A flooded pool cleaner needs lift at its rear end, high up, so that both ends weigh alike in water and it rights itself. The sealed handle gives part of that lift; this float gives the rest.

Requirements, in mm from the machine's centre line (x), its middle (y) and the pool floor (z):

- displace 0.20 to 0.25 litre, evenly about x 0;
- lie loose between the tub's tray at z 113 and the feet of the rim's screw wells at z 152, within y 150 to 193 and x ±135;
- clear two screw bosses at (±45, 174), 9.4 across at the tray and tapering upward;
- clear a rib along y through each boss, 2.2 thick; its top slopes up under the filter basket, from z 129 at y 154 to z 137 at y 175, and is level behind that, with gussets up to z 147 against the boss;
- take up no water at 2.5 m depth, in chlorinated water.

One is fitted per machine, 12,000 a year.

Lift that can't leak away calls for closed-cell foam, moulded as one block. At 188 x 36 mm and 38.7 mm high, with tapering sides, it displaces about 0.23 litre after its holes and grooves. It fills the height between the tray and the rim's screw wells to within 0.3 mm, so the rim holds it down and it needs no fastening.

The two bosses pass through holes of 10.4 mm, which also keep it from sliding. Ribs run through those bosses, so the underside has two grooves that follow them with 1.2 mm to spare all round, gussets included.

The sides lean 3.5 degrees. Blades in the lower half of the mould form the grooves and run out through the sides, where they shut on the upper half; steel that closes on steel there needs that lean. The top edge is rounded to 3 mm.

The part in build123d (millimetres):

```python
"""Rear float. It is shorter than the float at the front end, as the air in the handle lifts too, so that both rollers carry alike. Two grooves in its underside clear the tub's ties."""

import math
from build123d import *

WALL = 3
DRAFT = 1
SHUT_OFF = 3.5  # the lean of an opening where steel shuts on steel
RIM_SCREWS = [(sx * x, sy * y) for x, y in ((45, 174), (140, 182)) for sx in (1, -1) for sy in (1, -1)]
RIM_SEAT_Z = 152
TRAY_Z = 110
WELL = (195, 122, 14)
TIE, TIE_TOP, TIE_GAP = (1.1, 50, 0.6), 137, 1  # ribs across the rear tray, through the bosses under the handle, and their gap to the basket
TIE_GUSSET, TIE_GUSSET_TOP = (32, 4), 147  # how far their gussets reach from a boss's axis, on the tray and at the top
REAR_BOSSES = [(x, y) for x, y in RIM_SCREWS if y > 0]
BASKET_Y = (62.5, 114.5, 148)  # inner wall, lower and upper outer wall
BASKET_SHELF = 116
BASKET_SLOPE = 20
FLOAT, REAR_FLOAT, FLOAT_Y = (165, 18, 10), (94, 18, 10), 172
LOW = (Align.CENTER, Align.CENTER, Align.MIN)
SUB = Mode.SUBTRACT


def tan(degrees):
    return math.tan(math.radians(degrees))


def oblong(size, out=0.0):
    """A rectangle (half width, half length, corner radius), grown by out."""
    with BuildSketch(mode=Mode.PRIVATE) as sketch:
        RectangleRounded(2 * (size[0] + out), 2 * (size[1] + out), max(size[2] + out, 0.6))
    return sketch.face()


def drafted(shape, size, z0, z1, out=0.0, draft=DRAFT, at=(0, 0), plane=Plane.XY):
    """A prism of that outline at z0, which narrows toward z1 by the draft (widens, if that is negative)."""
    base = shape(size, out)
    if base.edges().filter_by(GeomType.ELLIPSE):
        prism = Solid.make_loft([Pos(0, 0, z0) * base.outer_wire(), Pos(0, 0, z1) * shape(size, out - abs(z1 - z0) * tan(draft)).outer_wire()], ruled=True)
    else:
        prism = Solid.extrude(Pos(0, 0, z0) * base, (0, 0, z1 - z0))
        if draft:
            sides = [f for f in prism.faces() if abs(f.normal_at().Z) < 0.5]
            prism = prism.draft(sides, Plane((0, 0, z0), z_dir=(0, 0, z1 - z0)), draft)
    return Location(plane) * Pos(*at) * prism


def peg(d, z0, z1, draft=DRAFT, mode=Mode.ADD):
    """A boss or a cored hole at each current location: d across at z0, narrowing toward z1."""
    with Locations(Location((0, 0, z0), (0 if z1 > z0 else 180, 0, 0))):
        if draft:
            Cone(d / 2, d / 2 - abs(z1 - z0) * tan(draft), abs(z1 - z0), align=LOW, mode=mode)
        else:
            Cylinder(d / 2, abs(z1 - z0), align=LOW, mode=mode)


def tie(x, y, out=0.0):
    """A rib from the well to the rear wall, grown by out. It passes under the basket, and rises to that boss in two gussets."""
    low, high = (drafted(oblong, TIE, TRAY_Z, top + out, out, 0.6, at=(x, WELL[1] + TIE[1])) for top in (TIE_TOP, TIE_GUSSET_TOP))
    gussets = high & Solid.make_cone(*(r + out for r in TIE_GUSSET), TIE_GUSSET_TOP + out - TRAY_Z, Plane((x, y, TRAY_Z)))
    return low.split(basket_shelf(out - TIE_GAP), Keep.BOTTOM).fuse(gussets)


def float_blank(size, draft):
    return drafted(oblong, size, TRAY_Z + WALL, RIM_SEAT_Z - 0.3, draft=draft, at=(0, FLOAT_Y))


def make_float(size=FLOAT, draft=1.5):
    # Closed-cell PE. It stands over the tub's bosses, under the rim
    with BuildPart() as part:
        add(float_blank(size, draft))
        fillet(part.faces().sort_by(Axis.Z)[-1].edges(), 3)
        with Locations(*[(x, y) for x, y in RIM_SCREWS if y > 0 and abs(x) < size[0]]):
            peg(10.4, TRAY_Z + WALL, RIM_SEAT_Z, 1, SUB)
    return part.part


def basket_shelf(up):
    """The slope of the rear basket's underside over the tray, raised by up."""
    return Plane((0, BASKET_Y[1], BASKET_SHELF), z_dir=(0, -tan(BASKET_SLOPE), 1)).offset(up)


with BuildPart() as part:
    add(make_float(REAR_FLOAT, SHUT_OFF))
    add([tie(*at, 1.2) for at in REAR_BOSSES], mode=SUB)

result = part.part
```
